The rear wall of a vacuum oven's chamber reaches 220 °C, and wiring crosses behind it, centred 39 mm from the wall.

- Insulate between the two; 400 a year.
- Positions are x/z in mm from the chamber's axis, seen from the front. Room: x ±195.8, z up to 194.8. A board at z −172.8 can carry the part.
- It goes on from behind, over fitted parts: a 40 mm port flange at 60/71, a 26 mm probe boss at 0/−127, and tube unions, up to 21 mm across, at −127/131, −87/91 and −107/51.
- From these unions tubes of 10, 6 and 6 mm cross straight towards −235/146, −281/146 and −255/93.
- Two capillaries leave leftwards from −164/±8.
- Pass heater leads at −157.5/41, 157.5/−104, −47/−157.5 and −102/157.5, and an earth stud at −77/−94 with its lead to the left.
- Two 3 mm pins with 30 mm heads are welded to the wall afterwards, at ±100/−29.

This board must slide on after the tubes are connected, and that shapes it more than the heat does. It is ceramic fibre board, routed and foil-wrapped, 383 × 365.6 mm. Order the body-soluble silicate wool grade, as routing makes dust and that of ordinary ceramic fibre may cause cancer; the foil covers the cut edges too.

At 30 mm thick, with 150 K across it and 0.06 W/mK, it passes 0.06 × 150 / 0.03 = 300 W/m², and it ends 9 mm ahead of the wiring's centre.

Three 14 mm slots run from the union holes to the left edge, along the lines of the tubes. The crossing tubes pass through them as the board moves forward; with round holes alone it would stop against them. A 24 mm slot does the same for the two capillaries. The port's hole is 44 mm, so the 40 mm flange goes through.

The lower edge stands on the floor board. The pins' 30 mm heads cover 14 mm holes and hold the board to the wall.

Between the two upper slots the board narrows to about 5 mm at its edge. That tongue is fragile until the board is in place.

The model, in OpenSCAD:

```openscad
// Back insulation, seen from the front. x runs from the cabinet's left side and y
// from the bench; the chamber's axis is at [CX, CZ] = [197, 229].
// z = 0 is the face towards the wiring, and z = 30 lies against the chamber's wall.

$fn = 96;

T = 1.2;
THICK = 2;
WIDTH = 394;
HEIGHT = 410;
FOOT = 15;
TOP = FOOT + HEIGHT;
FLOOR = FOOT + T;
FLOOR_SLAB = [378, 40];
BACK_SLAB = [383, 30];
SLAB_Z = FLOOR + FLOOR_SLAB[1];
CX = WIDTH / 2;
CZ = 229;
BORE = 300;
WALL = 6;
HALF = BORE / 2 + WALL;
SHORT = 28;
SHELF_UNDER = CZ - BORE / 2 + SHORT - THICK;
PROBE_D = 6;
// x, z on the back wall
PORT = [CX + 60, 300];
PROBE = [CX, SHELF_UNDER - PROBE_D / 2];
LINER_EARTH = [120, 135];
SLAB_PINS = [for (s = [-1, 1]) [CX + s * 100, 200]];
KF_D = 40;
G14 = 13.16;
BOSS = [G14, 22, 26, 10];
HEATER = [460, 240, 3];
STACK = HEATER[2] + THICK;
LEAD_OUT = HALF + HEATER[2] / 2;
HEATER_LEADS = [
    [CX - LEAD_OUT, 270],  // left
    [CX + LEAD_OUT, 125],  // right
    [150, CZ - LEAD_OUT],  // floor
    [95, CZ + LEAD_OUT],   // roof
];
WELL_D = 6;
WELL_X = CX - HALF - STACK - WELL_D / 2;
PANEL_X = -58;
VENT = [-84, 375];
VACUUM = [-38, 375];
GAUGE = [PANEL_X, 322];
LARGE = 10;
// at the panel, at the liner
VACUUM_LINE = [VACUUM, [70, 360]];
VENT_LINE = [VENT, [110, 320]];
GAUGE_LINE = [GAUGE, [90, 280]];
LINES = [VACUUM_LINE, VENT_LINE, GAUGE_LINE];

// position, diameter
holes = concat(
    [
        [PORT, KF_D + 4],
        [PROBE, BOSS[2] + 4],
        [[LINER_EARTH[0] - 9, LINER_EARTH[1]], 36],
    ],
    [for (line = LINES) [line[1], 24]],
    [for (at = concat(HEATER_LEADS, SLAB_PINS)) [at, 14]]
);

// Slot centred on center, with one end's arc centred on point
module slot(center, point, width) {
    hull()
        for (p = [point, 2 * center - point])
            translate(p) circle(d = width);
}

module slab() {
    linear_extrude(BACK_SLAB[1])
        difference() {
            translate([WIDTH - T - 2 - BACK_SLAB[0], SLAB_Z])
                square([BACK_SLAB[0], TOP - T - 2 - SLAB_Z]);
            for (hole = holes)
                translate(hole[0]) circle(d = hole[1]);
            for (line = LINES)
                slot(line[0], line[1], LARGE + 4);
            slot([0, CZ], [WELL_X, CZ], 24);
        }
}

slab();
```
